- Wheel centre of a small balancing robot: joins a rubber tyre to a gearbox shaft. 10,000 a year.
- Datum: the gearbox's outer face; distances run outward along the shaft.
- Shaft: 3 mm diameter, 10 mm long; round for the first 2 mm, then a flat that leaves 2.5 mm. A bush 4 mm across stands 0.6 mm proud of the face.
- The gearbox, 12 × 10 mm, reaches into the wheel from behind.
- Tyre: 18 mm wide, mid-plane at 2.8 mm. Its seat is 11 mm wide, 36.2 mm across when free and narrower by 0.4 mm at the outer end. Lips on both sides reach in to a 30 mm bore.
- Torque up to 0.028 N m, reversing constantly.
- Pushed on and pulled off by hand, without screws, and must always sit at the same depth.

A cup shape answers the gearbox: the drum is closed on its outer side only, and the gearbox stands in the open side. It is moulded in ABS with 1.5 mm walls. The rim is 37 mm across, so the tyre is stretched by 0.8 mm and grips.

The bore is D-shaped over 6.3 mm. At 0.028 N m the flat's edge bears 3 × 28 / (6.3 × 1.12²), about 11 MPa. Where the D begins, a step meets the end of the shaft's flat, which sets the depth and leaves 0.7 mm to the bush. Three crush ribs at the outer end, 3 mm long, bite 0.1 mm into the fit and hold the wheel without a screw.

The tyre's inner lip overhangs the drum. Twelve teeth reach in under it, to a radius of 14.7 mm against the lip's 15, and keep it from sagging. Ribs tie each tooth to the drum, and every second one to the boss.

CAD program (CadQuery, mm):

```python
"""Hub. Its z = 0 is the wheel's mid-plane, 2.8 mm outward from the gearbox's outer face, and +z points outward.

MOTOR_X (the gearbox's inner face) and WHEEL_X (the mid-plane) are measured from the robot's middle.
"""

import math
import cadquery as cq

DRAFT = 0.5
ROOT_R = 0.5  # where a moulded wall meets its floor
LEAD_IN = 0.3  # at the mouths of holes and slots


def lean(height, angle=DRAFT):
    """How far a drafted wall leans in over that height."""
    return height * math.tan(math.radians(angle))


MOTOR_X = 25.3
GEARBOX_L = 9
SHAFT_D = 3
SHAFT_FLAT = 2.5
SHAFT_ROUND = 2
WHEEL_X = 37.1
HUB_D, HUB_W, HUB_WALL, HUB_EDGE_R = 37, 11, 1.5, 1  # rim inside the tyre
HUB_PLAY, HUB_CRUSH, CRUSH_R, CRUSH_L = 0.05, 0.1, 0.25, 3  # three crush ribs at the bore's outer end grip the shaft
HUB_TEETH, TOOTH_R, TOOTH_W, TOOTH_END = 12, 14.8, 3.9, 8.6
HUB_BOSS_D, HUB_RIB = 6.4, 1
HUB_STOP = MOTOR_X + GEARBOX_L + SHAFT_ROUND - WHEEL_X  # a step in the bore bears on the end of the shaft's flat
HUB_BOSS_END = HUB_STOP - 0.7

face = HUB_W / 2
floor = face - HUB_WALL

# Drum, closed on the outer side
r, inside = HUB_D / 2, HUB_D / 2 - HUB_WALL
hub = (
    cq.Workplane("XZ")
    .polyline([
        (0, floor),
        (inside - 2 * lean(floor + face), floor),
        (inside, -face),
        (r, -face),
        (r - 2 * lean(HUB_W), face),
        (0, face),
    ])
    .close()
    .revolve(360, (0, 0, 0), (0, 1, 0))
    .edges("%CIRCLE").edges(">>Z[-2]").fillet(ROOT_R)
    .edges("%CIRCLE").edges(">Z").fillet(HUB_EDGE_R)
)

# Ring of teeth that centres the tyre's inner lip; boss and ribs
inward = cq.Plane(origin=(0, 0, floor), xDir=(1, 0, 0), normal=(0, 0, -1))
teeth = (
    cq.Workplane(inward)
    .polarArray(TOOTH_R - 0.8, 0, 360, HUB_TEETH)
    .rect(1.4, TOOTH_W)
    .extrude(floor + TOOTH_END, taper=DRAFT)
)
tooth_ribs = (
    cq.Workplane(inward)
    .polarArray(TOOTH_R + 1.3, 0, 360, HUB_TEETH)
    .rect(3.6, HUB_RIB + 0.1)
    .extrude(floor + face - 1, taper=DRAFT)
)
boss_l = floor - HUB_BOSS_END
boss = cq.Workplane(
    obj=cq.Solid.makeCone(
        HUB_BOSS_D / 2, HUB_BOSS_D / 2 + 2 * lean(boss_l), boss_l, pnt=cq.Vector(0, 0, HUB_BOSS_END)
    )
)
boss_ribs = (
    cq.Workplane(inward)
    .polarArray(TOOTH_R / 2 + 1, 0, 360, HUB_TEETH // 2)
    .rect(TOOTH_R - 3.6, HUB_RIB)
    .extrude(4, taper=DRAFT)
)
hub = hub.union(teeth).union(tooth_ribs).union(boss).union(boss_ribs)

# Bore for the N20's 3 mm D shaft: the round mouth leads, the flat drives, the ribs hold
flat = (
    cq.Workplane("XY")
    .box(1, SHAFT_D, HUB_W, centered=(False, True, False))
    .translate((SHAFT_FLAT - SHAFT_D / 2 + HUB_PLAY / 2, 0, HUB_STOP))
)
crush_ribs = (
    cq.Workplane("XY", origin=(0, 0, face))
    .polarArray(SHAFT_D / 2 - HUB_CRUSH + CRUSH_R, 60, 360, 3)
    .circle(CRUSH_R)
    .extrude(-CRUSH_L)
)
bore = (
    cq.Workplane("XY", origin=(0, 0, -face))
    .circle((SHAFT_D + HUB_PLAY) / 2)
    .extrude(HUB_W)
    .cut(flat)
    .cut(crush_ribs)
)
mouth_r = SHAFT_D / 2 + LEAD_IN
mouth = cq.Workplane(obj=cq.Solid.makeCone(mouth_r, 0, mouth_r, pnt=cq.Vector(0, 0, HUB_BOSS_END)))
hub = hub.cut(bore).cut(mouth)

result = hub
```
